Each shoulder of a robot ride ends in a plastic dome, and this cover closes its flat top. The flat is 197 mm across. Round its centre, on a radius of 48 mm, are three holes of 34 mm, through which a fitter reaches the bolts that hold the arm. They must be hidden in use and uncovered for repairs. Four M4 threads stand ready on a radius of 75 mm, at 45° to the axes; their screws have 9.4 mm heads.

The dome swings gently with the arm, is leaned on in doorways and lives outdoors. Two per machine make 400 a year.

The tool holes reach out to a radius of 65 mm and the screws sit at 75, so the cover has to be a disc of more than that. I make it 180 mm across. That leaves 15 mm outside each screw's centre and stays 8 mm inside the edge of the dome's flat, so no rim overhangs to be caught in a doorway.

It is black ABS sheet, 3 mm thick, laser-cut: flat, tough, and cheap to replace when scratched. Four 4.5 mm holes take the M4 screws. With those out, the arm's bolts are free, and nothing else has to be dismantled.

In the same set-up the laser marks two rings, 0.3 mm deep, at radii of 62 and 86 mm. They are decoration, and the screw heads sit between them without touching either.

The model, in build123d:

```python
"""Dome badge."""

import math
from collections import namedtuple
from build123d import *

Z = Vector(0, 0, 1)
CUT = Mode.SUBTRACT
PANEL = 3
M4 = 4.5
Spot = namedtuple("Spot", "at out")  # a place on a face, and the way out of that face
Bore = namedtuple("Bore", "at out d depth tap ream", defaults=(False, False))
Window = namedtuple("Window", "plane points depth")  # routed from the plane's +z side


def spots(out, *points):
    return [Spot(Vector(p), Vector(out).normalized()) for p in points]


def bores(places, d, depth, **how):
    return [Bore(s.at, s.out, d, depth, **how) for s in places]


def holes(points, d, t, **how):
    """Through holes in a flat piece that lies on z = 0."""
    return bores(spots(Z, *[(u, v, t) for u, v in points]), d, t, **how)


def ring(r, count, start=0, centre=(0, 0)):
    return [polar(centre, r, start + 360 * k / count) for k in range(count)]


def polar(centre, r, angle):
    return centre[0] + r * math.cos(math.radians(angle)), centre[1] + r * math.sin(math.radians(angle))


def box(u0, u1, v0, v1, r=0):
    return [(u0, v0, r), (u1, v0, r), (u1, v1, r), (u0, v1, r)]


def disc(centre, r):
    return box(centre[0] - r, centre[0] + r, centre[1] - r, centre[1] + r, r)


def outline(points, inset=0.0):
    """The face inside a polygon of (u, v, corner radius), drawn in all round by inset."""
    if sum(a[0] * b[1] - a[1] * b[0] for a, b in zip(points, points[1:] + points[:1])) < 0:
        points = points[::-1]
    corners, count = [Vector(u, v) for u, v, _ in points], len(points)
    sides = [corners[(k + 1) % count] - corners[k] for k in range(count)]
    ways = [s.normalized() for s in sides]
    turns = [math.atan2(ways[k - 1].cross(ways[k]).Z, ways[k - 1].dot(ways[k])) for k in range(count)]
    wanted = [points[k][2] * math.tan(abs(turns[k]) / 2) for k in range(count)]
    room = [min(1, sides[k].length / max(wanted[k] + wanted[(k + 1) % count], 1e-9)) for k in range(count)]
    runs = []
    for k in range(count):
        reach, before, after = wanted[k] * min(room[k - 1], room[k]), Z.cross(ways[k - 1]), Z.cross(ways[k])
        radius, inward = reach / math.tan(turns[k] / 2), (before + after).normalized()
        if reach and (radius - inset) * radius > 0.01:
            centre = corners[k] - ways[k - 1] * reach + before * radius
            runs.append([centre - way * (radius - inset) for way in (before, inward, after)])
        else:
            runs.append([corners[k] + inward * (inset / math.cos(turns[k] / 2))])
    edges = []
    for run, following in zip(runs, runs[1:] + runs[:1]):
        if len(run) == 3:
            edges.append(Edge.make_three_point_arc(*run))
        if (following[0] - run[-1]).length > 1e-4:
            edges.append(Edge.make_line(run[-1], following[0]))
    return Face(Wire(edges)).clean()


def slab(points, start, end, edge=0, w=0, plane=Plane.YZ):
    """An outline on the plane, from start to end across it, with rounded edges; w: the face that far inside."""
    with BuildPart() as body:
        with BuildSketch(plane.offset(start + w)):
            add(outline(points, w))
        extrude(amount=end - start - 2 * w)
        if edge > w:
            rims = body.edges().group_by(Axis(plane.origin, plane.z_dir))
            fillet(rims[0] + rims[-1], edge - w)
    return body.part


def cutter(cut):
    if isinstance(cut, Window):
        return slab(cut.points, -cut.depth, 1, plane=cut.plane)
    return Solid.make_cylinder(cut.d / 2, cut.depth + 2, Plane(cut.at + cut.out, z_dir=-cut.out))


def pierced(blank, cuts):
    with BuildPart() as piece:
        add(blank)
        if cuts:
            add([cutter(c) for c in cuts], mode=CUT)
    return piece.part


def flat(points, t, cuts=()):
    return pierced(slab(points, 0, t, plane=Plane.XY), cuts)


BADGE_R, BADGE_RINGS, BADGE_SCREWS = 90, (62, 86), ring(75, 4, 45)
BADGE_CUTS = holes(BADGE_SCREWS, M4, PANEL)
piece = flat(disc((0, 0), BADGE_R), PANEL, BADGE_CUTS)
t = PANEL
lines = []
rings = BADGE_RINGS

with BuildPart() as marked:
    add(piece)
    with BuildSketch(Plane.XY.offset(t)):
        for a, b in lines:
            with Locations(Location(tuple((Vector(a) + Vector(b)) / 2), math.degrees(math.atan2(b[1] - a[1], b[0] - a[0])))):
                Rectangle(math.dist(a, b), 0.3)
        for r in sorted(rings, reverse=True):
            Circle(r + 0.15)
            Circle(r - 0.15, mode=CUT)
    extrude(amount=-0.3, mode=CUT)

result = marked.part
```
